- Water inlet at the top of a cleaning robot's riser pipe; the operator's pump hose screws onto it.
- Pipe: stainless 304 tube, 18 mm outside and 13 mm inside, cut square. The joint is permanent.
- Hose: loose female coupling, G1/2 to ISO 228, with a flat washer that seals on the nipple's end.
- Pressure up to 6 bar.
- A snagged hose pulls 250 N sideways at the coupling.
- Outdoors, coupled and uncoupled every working day.
- 200 a year.

Daily coupling calls for a metal thread that doesn't rust, and the pipe needs a permanent, watertight joint. Brass C360 turns cleanly, takes a good thread and can be silver-brazed to stainless.

The pipe enters a socket 10 mm deep and 18.1 mm across, which leaves 0.05 mm all round for the braze to flow. Its end stops on a step, and the bore continues at the pipe's own 13 mm, so the flow meets no restriction. A 24 mm collar gives the socket a wall of almost 3 mm.

An 18 mm neck between collar and thread is smaller than the G1/2 root, so the threading tool can run out there. The thread's end is flat for the hose washer.

The neck is the thinnest section. With 250 N at the far end, 16 mm away, it sees 4 N m on a section modulus of 417 mm³, or about 10 MPa.

CAD program (build123d, mm):

```python
"""Hose nipple. Brazed on the riser; the pump hose screws on its G1/2 thread."""

from build123d import *

EDGE = 0.5  # lead-in on turned corners
RISER_D = 18
RISER_WALL = 2.5
NIPPLE_D, NIPPLE_NECK_D, NIPPLE_SOCKET, NIPPLE_COLLAR, NIPPLE_RELIEF, NIPPLE_L = 24, 18, 10, 13, 17, 29
G_HALF = 20.955


def outline(corners):
    """A closed sketch through corners (x, y) or (x, y, radius)."""
    area = sum(a[0] * b[1] - b[0] * a[1] for a, b in zip(corners, [*corners[1:], corners[0]]))
    with BuildSketch() as sketch:
        Polygon(*[c[:2] for c in (corners if area > 0 else corners[::-1])], align=None)
        for x, y, radius in (c for c in corners if len(c) > 2):
            fillet(sketch.vertices().sort_by_distance((x, y, 0))[0], radius)
    return sketch.sketch


def half_section(start, steps, bore=(), edge=EDGE):
    """Half the section of a round piece along z. steps and bore are (diameter, up to z) from start; outer corners get a lead-in."""
    def side(rows):
        starts = [start, *(z for _, z in rows)]
        return [p for (d, z1), z0 in zip(rows, starts) for p in (Vector(d / 2, z0), Vector(d / 2, z1))]

    loop, corners = side(steps) + side(bore or [(0, steps[-1][1])])[::-1], []
    for before, here, after in zip([loop[-1], *loop], loop, [*loop[1:], loop[0]]):
        come, go = here - before, after - here
        if edge and here.X > 0 and come.cross(go).Z > 0 and min(come.length, go.length) > 2.2 * edge:
            corners += [here - come.normalized() * edge, here + go.normalized() * edge]
        else:
            corners.append(here)
    return Plane.XZ * outline([(p.X, p.Y) for p in corners])


steps = [(NIPPLE_D, NIPPLE_COLLAR), (NIPPLE_NECK_D, NIPPLE_RELIEF), (G_HALF, NIPPLE_L)]
with BuildPart() as nipple:
    revolve(half_section(0, steps, [(RISER_D + 0.1, NIPPLE_SOCKET), (RISER_D - 2 * RISER_WALL, NIPPLE_L)]), Axis.Z)

result = nipple.part
```
